This housing covers a small motor whose screw runs up through it. Zero is the swing axis; z runs up the screw.

- A seat plate, 45.9 x 43.9 mm with 6.5 mm corners, fills z = -5.5 to 5.5. On it stands the motor, 35.2 mm square, with a 40 mm wide circuit board whose top is at z = 34.5.
- Two pins on the swing axis pass through the housing into the plate. They have 5.97 mm pilots and shoulders 24 mm from the screw.
- One M3 screw enters the plate level, from the socket's side.
- Fork sides stand 27 mm from the screw; a crossbar stands 30 mm away on the socket's side.
- A nine-pin D-sub socket, flange 31 x 12.5 mm, holes 25 mm apart, sits at z = 36.5.
- The screw carries a 10 mm ball with a 6 mm magnet under it. The ball, centred at z = 44 at full length, must stop 2.5 mm lower against up to 130 N, clear of the board.
- 180 a year, indoors.

The pins carry the leg's force straight into the seat plate, so the housing only covers, locates and stops the ball. It is milled from 6061-T6 and measures 50 x 48 x 52.5 mm. That leaves 3 mm to each fork side and, when upright, 5 mm to the crossbar.

It is hollowed from below. The walls are 2 mm round the plate and 2.5 mm above it; the socket's wall is 4.5 mm, so that it holds M3 threads and a recess for the flange. A 0.5 mm ledge sets the plate's height. Inner corners have a 6.5 mm radius, which lets a stout cutter reach the roof.

The ball's stop is a well that hangs from the roof, 16 mm outside and 13 mm inside. Its floor has a 90 degree seat and a 6.6 mm hole for the magnet. The ball lands with its centre at z = 41.5. The floor's underside is at 36.5, 2 mm above the board, so the 130 N goes into metal. The top, the cross holes and the socket's side each take a further set-up.

The model, in build123d:

```python
"""Motor block."""

from math import sqrt
from build123d import *

UP = (Align.CENTER, Align.CENTER, Align.MIN)
DOWN = (Align.CENTER, Align.CENTER, Align.MAX)
CLEAR = {3: 3.4, 4: 4.5, 5: 5.5, 6: 6.6, 8: 9}  # ISO 273 medium
CSK_M3 = 5.6
KNOB_HOME = 44
BLOCK_L, BLOCK_W, BLOCK_TOP, BLOCK_WALL, BLOCK_R = 50, 48, 47, 2, 6.5  # wall and inner radius
SEAT_T = 11
SEAT_LEDGE = 0.5
SOCKET_WALL = 4.5
KNOB_HOLE = 13
WELL_D, WELL_FLOOR, WELL_UNDER, WELL_HOLE = 16, 38.5, 36.5, 6.6  # the knob's hole is a well that hangs from the block's roof
OVERRUN = 2.5  # so far past full length the knob lands in the well's conical seat: the leg's hard stop
PIN_PILOT = 6
DSUB_Z = 36.5
DSUB_HOLES = 25
DSUB_FLANGE_T = 0.8
DSUB_RECESS_L, DSUB_RECESS_W, DSUB_RECESS_R = 32, 13.5, 2  # the flange lies flush in it
DSUB_WINDOW_L, DSUB_WINDOW_W, DSUB_WINDOW_R = 20, 11, 2.5
KNOB_D = 10
SEAT_L, SEAT_W = BLOCK_L - 2 * BLOCK_WALL, BLOCK_W - 2 * BLOCK_WALL
ROOM_L, ROOM_W = BLOCK_L - BLOCK_WALL - SEAT_LEDGE - SOCKET_WALL, SEAT_W - 2 * SEAT_LEDGE
ROOM_X = (SOCKET_WALL - BLOCK_WALL - SEAT_LEDGE) / 2
WELL_SEAT = 2 * (WELL_FLOOR - KNOB_HOME + OVERRUN + KNOB_D / sqrt(2))  # across the mouth of the 90 degree seat

with BuildPart() as block:
    with Locations((0, 0, -SEAT_T / 2)):
        Box(BLOCK_L, BLOCK_W, BLOCK_TOP + SEAT_T / 2, align=UP)
    with BuildSketch():
        RectangleRounded(SEAT_L, SEAT_W, BLOCK_R)
    extrude(amount=SEAT_T / 2, both=True, mode=Mode.SUBTRACT)
    with BuildSketch(), Locations((ROOM_X, 0)):
        RectangleRounded(ROOM_L, ROOM_W, BLOCK_R)
    extrude(amount=BLOCK_TOP - BLOCK_WALL, mode=Mode.SUBTRACT)
    with Locations((0, 0, BLOCK_TOP)):
        Cylinder(WELL_D / 2, BLOCK_TOP - WELL_UNDER, align=DOWN)
        Hole(KNOB_HOLE / 2, BLOCK_TOP - WELL_FLOOR)
    with Locations((0, 0, WELL_FLOOR)):
        CounterSinkHole(WELL_HOLE / 2, WELL_SEAT / 2, counter_sink_angle=90)
    with Locations(Plane.XZ):
        Hole(PIN_PILOT / 2)
    with Locations(Location((-BLOCK_L / 2, 0, 0), (0, -90, 0))):
        CounterSinkHole(CLEAR[3] / 2, CSK_M3 / 2, 2 * BLOCK_WALL, counter_sink_angle=90)
    with BuildSketch(Plane.YZ.offset(-BLOCK_L / 2)), Locations((0, DSUB_Z)):
        RectangleRounded(DSUB_RECESS_L, DSUB_RECESS_W, DSUB_RECESS_R)
    extrude(amount=DSUB_FLANGE_T, mode=Mode.SUBTRACT)
    with BuildSketch(Plane.YZ.offset(-BLOCK_L / 2)), Locations((0, DSUB_Z)):
        RectangleRounded(DSUB_WINDOW_L, DSUB_WINDOW_W, DSUB_WINDOW_R)
        with GridLocations(DSUB_HOLES, 0, 2, 1):
            Circle(3 / 2)  # M3
    extrude(amount=SOCKET_WALL, mode=Mode.SUBTRACT)

result = block.part
```
